- Closes the vacuum chamber of a carton gripper from below and feeds the foam pad under it.
- Datum: the pad's centre.
- The chamber's rim is 284 x 150 outside, with corner radii of 62. It is sealed by a gasket.
- Eight M4 screws come down through the chamber at (±101, ±52) and (±122, ±22). Nothing may stick out below, where the foam is bonded.
- Four posts under the chamber's roof stand on the plate at (±60, ±20), on feet 8 across.
- The foam has 17 cells of 30 x 32 at 40 pitch: three rows of five, and one more at each end of the middle row.
- A carton's seam may leave some cells leaking. The others must keep their grip.
- Vacuum: down to -85 kPa, also when dirt has closed the ways to the foam. The ejector uses 70 l/min of compressed air at 4 bar; what it draws from the chamber is less the deeper the vacuum.
- It rides at the end of a robot arm that carries 25 kg, gripper included, so mass counts.
- Twelve a year.

With the ways to the foam clogged, air presses on the whole plate from below. Even without the chamber's posts, a strip between the screws at x = ±101 would see 0.085 x 202² / 8 = 434 Nmm per mm of width. At 6 mm thick that is 72 MPa, under a third of the yield strength of 6061-T6. The same 6 mm gives the M4 screws one and a half diameters of thread, so no nuts disturb the foam.

Each cell gets one hole of only 0.8 mm. That limits the air a leaking cell can draw to about 5 l/min, so the chamber can hold a vacuum for the others while a seam opens a whole row. A large opening per cell would let one leak empty them all.

Holes of 1.5 mm would pass about 17 l/min each, too much for a seam that opens a whole row of five cells: the chamber would fall to about -14 kPa, and the other twelve would hold only 12 x 960 x 0.014 = 161 N, too little for a carton near the arm's limit. The middle row, with seven, would leave about -8 kPa and 77 N. Even with holes of 1 mm it would leave only about -27 kPa and 259 N. With 0.8 mm, seven open cells leave about -44 kPa, and the other ten hold 10 x 960 x 0.044 = 422 N, against 245 N for all that the arm can carry.

These pressures suppose that the ejector draws as much as it uses, 70 l/min from an open chamber, falling evenly to nothing at -85 kPa. Its maker's suction curve must confirm that before the holes are drilled; if it draws less, they must be smaller still.

The outline follows the chamber's rim. Aluminium keeps the plate to about 0.64 kg, where steel would be nearly three times that. It is laser cut and powder coated; only then are the small holes and threads drilled and tapped in a jig, so that no powder narrows or clogs them.

The part in build123d (millimetres):

```python
"""Suction plate. Its calibrated holes limit the leak where the carton leaves a cell open."""

import math
from typing import NamedTuple
from build123d import *

def tan(angle):
    return math.tan(math.radians(angle))


def corners(x, y, centre=(0, 0)):
    """Four spots, x and y to either side of a centre."""
    return [(centre[0] + i * x, centre[1] + j * y) for i in (-1, 1) for j in (-1, 1)]


PITCH = {3: 0.5, 4: 0.7, 5: 0.8, 6: 1, 8: 1.25, 10: 1.5, 12: 1.75}
TAP_DRILL = {3: 2.5, 4: 3.3, 5: 4.2, 6: 5, 8: 6.8, 10: 8.5, 12: 10.2}
DRILL_POINT = 140
PAD_SIZE, PAD_CORNER, PAD_TAPER = (304, 170), 72, 10
SUCTION_THICK = 6
BODY_SPOTS = corners(101, 52) + corners(122, 22)
SUCTION_SPOTS = [(40 * i, 40 * j) for i in range(-3, 4) for j in (-1, 0, 1) if abs(i) < 3 or j == 0]


class Holes(NamedTuple):
    """Like holes that go into a face, against its normal. Kinds: drilled, tapped, reamed, and flat for counterbores."""
    face: Plane
    spots: list
    d: float
    depth: float
    kind: str = "drilled"
    blind: bool = False
    fine: float = 0  # the pitch of a fine thread

    @property
    def pitch(self):
        return self.fine or PITCH[self.d]

    @property
    def drill(self):
        if self.kind == "tapped":
            return self.d - self.fine if self.fine else TAP_DRILL[self.d]
        return round(self.d - 0.2, 1) if self.kind == "reamed" else self.d

    @property
    def drill_depth(self):
        return self.depth + self.blind * (2 * self.pitch if self.kind == "tapped" else self.kind == "reamed")


def top(z):
    return Plane.XY.offset(z)


def chamfered(outline):
    """The corners of an outline; a third number at a corner is its chamfer."""
    points = []
    for k, (r, z, *size) in enumerate(outline):
        neighbours = [Vector(outline[i % len(outline)][:2]) - Vector(r, z) for i in (k - 1, k + 1)]
        points += [(r + way.X / way.length * size[0], z + way.Y / way.length * size[0]) for way in neighbours] if size else [(r, z)]
    return points


def half_section(outline, face=Plane.XY):
    """The sketch of a round piece: (radius, z) about a face's normal."""
    with BuildSketch(Plane(face.origin, face.x_dir, -face.y_dir)) as sketch:
        Polygon(*chamfered(outline), align=None)
    return sketch.sketch


def turn(outline, face=Plane.XY, mode=Mode.ADD):
    revolve(half_section(outline, face), Axis(face.origin, face.z_dir), mode=mode)


def drill(*groups):
    for holes in groups:
        outline = [(0, 0), (holes.d / 2, 0), (holes.d / 2, -holes.depth)]
        if holes.drill_depth > holes.depth:
            outline += [(holes.drill / 2, -holes.depth), (holes.drill / 2, -holes.drill_depth)]
        with BuildPart(mode=Mode.PRIVATE) as cutter:
            turn(outline + [(0, -holes.drill_depth - holes.blind * holes.drill / 2 / tan(DRILL_POINT / 2))])
        with Locations(holes.face), Locations(*holes.spots):
            add(cutter.part, mode=Mode.SUBTRACT)


def pad(face, size, height, corner=0, spots=((0, 0),), mode=Mode.ADD):
    """Extrudes rectangles of a size, or circles of a diameter, from a face."""
    with BuildSketch(face) as sketch, Locations(*spots):
        if not isinstance(size, tuple):
            Circle(size / 2)
        elif corner:
            RectangleRounded(*size, corner)
        else:
            Rectangle(*size)
    extrude(sketch.sketch, height, mode=mode)


def grown(size, by):
    return tuple(side + 2 * by for side in size)


def suction_plate_holes():
    return [Holes(top(SUCTION_THICK), BODY_SPOTS, 4, SUCTION_THICK, "tapped"), Holes(top(SUCTION_THICK), SUCTION_SPOTS, 0.8, SUCTION_THICK)]


with BuildPart() as plate:
    pad(Plane.XY, grown(PAD_SIZE, -PAD_TAPER), SUCTION_THICK, PAD_CORNER - PAD_TAPER)
    drill(*suction_plate_holes())

result = plate.part
```
